Pivot housing at the lower end of a gait trainer's thigh tube.

Requirements:
1. It swings through 45 degrees in a fork with 54 mm between its plates.
2. It takes a flanged plain bush from each side: 14 mm outside, 17 mm long overall, with a flange 1 mm thick and 20 mm across.
3. The joint needs about 0.5 mm of play endwise.
4. The thigh tube is 50 mm wide and 30 deep; its end is cut to fit and meets the part from above.
5. One bush may press with up to an estimated 14 kN.
6. The shank's end lies 20 mm below the pivot axis and must stay clear.
7. Both bushes must line up in the finished thigh.
8. 600 a year, two per machine.

The length follows from the fork: 54 mm less two 1 mm flanges and 0.5 mm of play leaves 51.5 mm.

For the outside, the tube sets the lower limit and the shank the upper. At 32 mm the boss is just wider than the tube's 30 mm depth, so both walls end on it. Its 16 mm radius leaves 4 mm to the shank's end. The 20 mm flanges find a full face to bear on.

The 14 mm bore leaves a 9 mm wall. Under the worst load, a bush presses on it with 14,000 N / (14 × 16 mm) = 62 MPa, so S235 is enough, and it welds well.

The piece is turned from bar. One straight bore serves both bushes, and it is reamed right through after welding, which puts them in line again. Chamfers of 0.5 mm lead the bushes in.

CAD program (build123d, mm):

```python
"""Knee boss. The pivot axis, level in the machine, is the z axis here; one end face is z = 0."""

from build123d import *

LEAD_IN = 0.5
PLAY = 0.5
BUSH_D = 14
BUSH_FLANGE = 1
KNEE_GAP = 54
KNEE_BOSS_D, KNEE_BOSS_L = 32, KNEE_GAP - 2 * BUSH_FLANGE - PLAY


def half_section(outside, inside=(), edge=LEAD_IN):
    """Half a turned piece: outside and inside are steps (diameter, length) from z = 0; its ends are chamfered."""
    def wall(steps, inward):
        points, z = [], 0
        for diameter, length in steps:
            points += [(diameter / 2, z), (diameter / 2, z + length)]
            z += length
        (first, _), (last, _) = points[0], points[-1]
        start = [(first - inward, 0), (first, edge)] if edge and first else [points[0]]
        end = [(last, z - edge), (last - inward, z)] if edge and last else [points[-1]]
        return start + points[1:-1] + end

    with BuildSketch(Plane.XZ) as half:
        Polygon(*wall(outside, edge), *wall(inside or [(0, sum(length for _, length in outside))], -edge)[::-1], align=None)
    return half.sketch


diameter = KNEE_BOSS_D
length = KNEE_BOSS_L

with BuildPart() as boss:
    revolve(half_section([(diameter, length)], [(BUSH_D, length)]), Axis.Z)

result = boss.part
```
